Design the rotor that draws water through a pool cleaner's filter and blows it out of the deck: at least 12 m³/h at 2,800 rpm, from a motor rated at 0.13 N m of which bearing and seals use about 0.03. Heights are from where the motor shaft's flat begins. The shaft is 6 mm thick, its flat 2.5 mm from the axis; it ends at 17 mm with an M3 thread inside. It turns anticlockwise seen from above. A fixed boss 21.3 mm across ends 3.5 mm below the datum. The duct round the rotor runs from -3 to 28 mm and is 61.4 mm wide at mid-height; fixed bars cross its top. Fine grit gets through, and the water is chlorinated or salt. 30,000 a year.

Much water at little pressure asks for an axial rotor. It is 59 mm across, leaving about 1.2 mm to the duct for grit and run-out, on a hub 21.3 mm wide that continues the fixed boss below.

Three blades have 55 mm pitch. With a third lost to slip, 0.055 x 46.7 x 0.67 = 1.7 m/s through 2,390 mm² gives about 14.5 m³/h. The estimated 23 W at 293 rad/s is 0.08 N m, which with 0.03 of friction stays inside the rating.

Glass-filled polypropylene is stiff enough for blades about 2.4 mm thick at the root and 1.9 at the tip, thinning to about 2 and 1.4 at their edges, and water doesn't swell it. Seen along the axis the blades don't overlap, so a two-part mould opens straight, its parting stepping along their edges. The hub is cored to walls of about 2 mm. Its D-shaped bore tightens toward the top, and a screw into the shaft's end holds it.

The model, in FreeCAD:

```python
"""Impeller. z points up along the shaft; the brief's datum, where the shaft's flat begins, lies at z = 166."""

import FreeCAD as App
import Part
from FreeCAD import Vector
from math import hypot, pi, radians, sqrt, tan

SHUT_OFF = 3  # draft on edges along which the mould's halves shut on each other
SHAFT_R = 3
SHAFT_FLAT = 2.5
IMPELLER_Z = 166
IMPELLER_R = 29.5
BLADES = 3
PUMP_SHAFT_TOP, BLADE_Z, BLADE_PITCH = 183, 175.5, 55
ORIGIN, UP = Vector(0, 0, 0), Vector(0, 0, 1)


def taper(length, draft):
    return abs(length) * tan(radians(draft))


def peg(d, z0, z1, draft=0):
    """A round boss or hole, d across at z0; draft narrows it toward z1."""
    return turned([(0, z0), (d / 2, z0), (d / 2 - taper(z1 - z0, draft), z1), (0, z1)])


def turned(points):
    """A profile (radius, height) revolved about the shaft's axis, its seam on -x, between two blades."""
    corners = [Vector(-r, 0, z) for r, z in points]
    return Part.Face(Part.makePolygon(corners + corners[:1])).revolve(ORIGIN, UP, 360)


def around(shape, count, start=0):
    return [shape.rotated(ORIGIN, UP, start + 360 * k / count) for k in range(count)]


def d_shape(r, flat, z):
    y = sqrt(r * r - flat * flat)
    a, b = Vector(flat, y, z), Vector(flat, -y, z)
    return Part.Wire([Part.Arc(a, Vector(-r, 0, z), b).toShape(), Part.LineSegment(b, a).toShape()])


def blade_section(r, thick, drop=0):
    """The blade where it crosses radius r; with drop, all that lies under its middle."""
    half, slope = 0.55 * r + 1, BLADE_PITCH / (2 * pi * r)
    rise, t = half * slope, thick * hypot(1, slope)
    if drop:
        points = [(-half - taper(drop - rise, SHUT_OFF + 1), -drop), (half + taper(drop + rise, SHUT_OFF + 1), -drop),
                  (half, rise), (0, -0.6), (-half, -rise)]
        p = [Vector(r, y, z) for y, z in points]
        edges = [Part.Arc(p[2], p[3], p[4]), Part.LineSegment(p[4], p[0]),
                 Part.LineSegment(p[0], p[1]), Part.LineSegment(p[1], p[2])]
    else:
        points = [(-half, -rise - t / 2), (0, -t / 2 - 0.9), (half, rise - t / 2),
                  (half, rise + t / 2), (0, t / 2 - 0.3), (-half, t / 2 - rise)]
        p = [Vector(r, y, z) for y, z in points]
        edges = [Part.Arc(p[0], p[1], p[2]), Part.LineSegment(p[2], p[3]),
                 Part.Arc(p[3], p[4], p[5]), Part.LineSegment(p[5], p[0])]
    return Part.Wire([e.toShape() for e in edges])


def blade(drop=0):
    sections = [blade_section(r, t, drop) for r, t in ((8, 2), (17, 1.7), (31, 1.3))]
    return Part.makeLoft(sections, True).mirror(ORIGIN, Vector(0, 1, 0)).translated(Vector(0, 0, BLADE_Z))


def make_impeller():
    """At 2,800 rpm and a third of slip it moves 14.5 cubic metres an hour through the filter, for 23 W; with seals and bearing that is 0.105 N m.
    Under each blade the hub has its draft the other way."""
    top = PUMP_SHAFT_TOP + 2.5
    bore = [d_shape(SHAFT_R + play, SHAFT_FLAT + play, z) for z, play in ((IMPELLER_Z, 0.18), (PUMP_SHAFT_TOP, 0.02))]
    impeller = turned([(0, IMPELLER_Z), (10.65, IMPELLER_Z), (10.4, top), (0, top)])
    impeller = impeller.makeFillet(1.5, [e for e in impeller.Edges if e.CenterOfMass.z > top - 0.01])
    under = blade(20).cut(peg(20.7, top, IMPELLER_Z - 9, 0.8))
    impeller = impeller.cut(around(under, BLADES))
    impeller = impeller.fuse(around(blade(), BLADES)).removeSplitter()
    impeller = impeller.common(peg(2 * IMPELLER_R, IMPELLER_Z - 5, top + 5))
    groove = turned([(5.2, IMPELLER_Z), (8.5, IMPELLER_Z), (8.3, top - 2.5), (5.4, top - 2.5)])
    impeller = impeller.cut([groove, Part.makeLoft(bore, True, True)])
    return impeller.cut([peg(3.2, PUMP_SHAFT_TOP, top), peg(2 * SHAFT_R + 1.1, IMPELLER_Z, IMPELLER_Z + 0.5, 45)])


result = make_impeller()
Part.show(result)
```
